A toy dart launcher has a sight tube with a small laser at its front end, and this piece closes the tube and holds the laser on its axis. Measured from the tube's front face, the tube is a hexagon that tapers from 14 mm across flats at its root, 27 mm back, to 13.05 mm at the front, where a 0.6 mm chamfer leaves 11.85 mm at the face. Its round bore is 9.65 mm at the face and narrows inward by 0.6° a side; the laser module is a plain cylinder, 6 mm across and 12 mm long, that shines forward and has its leads at the back. There is no load but children's fingers, use is indoors, and we need 100,000 a year.

The cap has to centre one cylinder in another, so it is a stepped ABS sleeve, moulded along its axis. A plug 9.6 mm across and 4 mm long is cemented into the tube. The outside is 14 mm round and stands 11 mm forward. It is 0.5 mm proud of the hexagon's flats, and 1.1 mm at the tube's chamfered face.

The laser goes in from behind, into a bore of 6.05 mm that opens slightly toward the rear for draft, and is glued. It stops against a 2 mm front wall with a 3.6 mm hole for the beam, so it can't be pushed out forward. The bore is 13 mm deep to the plug's end and takes the module's whole length. About 1.6 mm of wall remains round it in the plug.

Twenty shallow flutes run to the front edge. They lean with the draft, so they leave the mould without a side core.

The part in build123d (millimetres):

```python
"""Sight cap. A fluted cap that holds the laser module. Its axis is y; the tube's front face lies at y = -87, and forward is -y."""

import math
from build123d import *

DRAFT = 1.0
FINE = 0.6
CEMENT = 0.05
SIGHT_END = -87
SIGHT_CAP = 11


def slope(angle):
    return math.tan(math.radians(angle))


def poly(*points):
    """A sketch through corners (u, v) or (u, v, radius). Like every sketch here it can be drawn inset."""
    if sum(a[0] * b[1] - b[0] * a[1] for a, b in zip(points, points[1:] + points[:1])) < 0:
        points = points[::-1]

    def draw(inset=0.0):
        corners = []
        for k, p in enumerate(points):
            before, here, after = (Vector(*q[:2]) for q in (points[k - 1], p, points[(k + 1) % len(points)]))
            a, b = (here - before).normalized(), (after - here).normalized()
            turn, inward = math.atan2(a.cross(b).Z, a.dot(b)), Vector(-a.Y - b.Y, a.X + b.X) / (1 + a.dot(b))
            here += inward * inset
            if len(p) < 3 or not p[2]:
                corners.append([here])
                continue
            r = max(p[2] - math.copysign(1, turn) * inset, 0.2)
            run, rise = r * math.tan(abs(turn) / 2), r / math.cos(turn / 2) - r
            corners.append([here - a * run, here + (b - a).normalized() * rise, here + b * run])
        edges = []
        for this, following in zip(corners, corners[1:] + corners[:1]):
            if len(this) > 1:
                edges.append(Edge.make_three_point_arc(*this))
            if (following[0] - this[-1]).length > 1e-5:
                edges.append(Edge.make_line(this[-1], following[0]))
        return Wire(edges)

    return draw


def disc(u, v, d):
    return lambda inset=0.0: Wire.make_circle(d / 2 - inset, Plane(origin=(u, v, 0), x_dir=(0.8, 0.6, 0), z_dir=(0, 0, 1)))


def plane(axis, height):
    """Sketches along x are drawn in (y, z), along y in (x, z), along z in (x, y)."""
    return {"x": Plane.YZ, "y": Plane.XZ, "z": Plane.XY}[axis].offset(-height if axis == "y" else height)


def stack(axis, sketch, *levels):
    """A ruled loft of one sketch through (height, inset) levels: walls with chamfers."""
    return Solid.make_loft([plane(axis, height) * sketch(inset) for height, inset in levels], ruled=True)


def pad(axis, sketch, start, end, draft=DRAFT, inset=0.0, edge=0.0):
    """An extrusion that is full size at start and tapers toward end, where edge is its chamfer."""
    if not draft and not edge:
        return Solid.extrude(Face(plane(axis, start) * sketch(inset)), plane(axis, end).origin - plane(axis, start).origin)
    taper = inset + abs(end - start) * slope(draft)
    return stack(axis, sketch, (start, inset), *([(end - math.copysign(edge, end - start), taper), (end, taper + edge)] if edge else [(end, taper)]))


def peg(axis, place, d, start, end, draft=FINE, edge=0.0):
    return pad(axis, disc(*place, d), start, end, draft, edge=edge)


def put(*features):
    add(list(features))


def cut(*features):
    add(list(features), mode=Mode.SUBTRACT)


def pattern(feature, angles, axis=Axis.Z):
    return [feature.rotate(axis, a) for a in angles]


def around(count, first=0.0):
    return [first + 360 * k / count for k in range(count)]


LASER_D = 6

tip = SIGHT_END - SIGHT_CAP
with BuildPart() as cap:
    put(peg("y", (0, 0), 14, SIGHT_END, tip, DRAFT, 0.7), peg("y", (0, 0), 9.6, SIGHT_END, SIGHT_END + 4))
    cut(*pattern(pad("y", poly((6.4, 0), (7.4, -0.8), (7.4, 0.8)), SIGHT_END - 2, tip - 1, 0).rotate(Axis((7, SIGHT_END, 0), (0, 0, 1)), -DRAFT),
        around(20), Axis.Y))
    cut(peg("y", (0, 0), LASER_D + CEMENT, tip + 2, SIGHT_END + 5, -FINE), peg("y", (0, 0), 3.6, tip - 1, tip + 3, 0))

result = cap.part
```
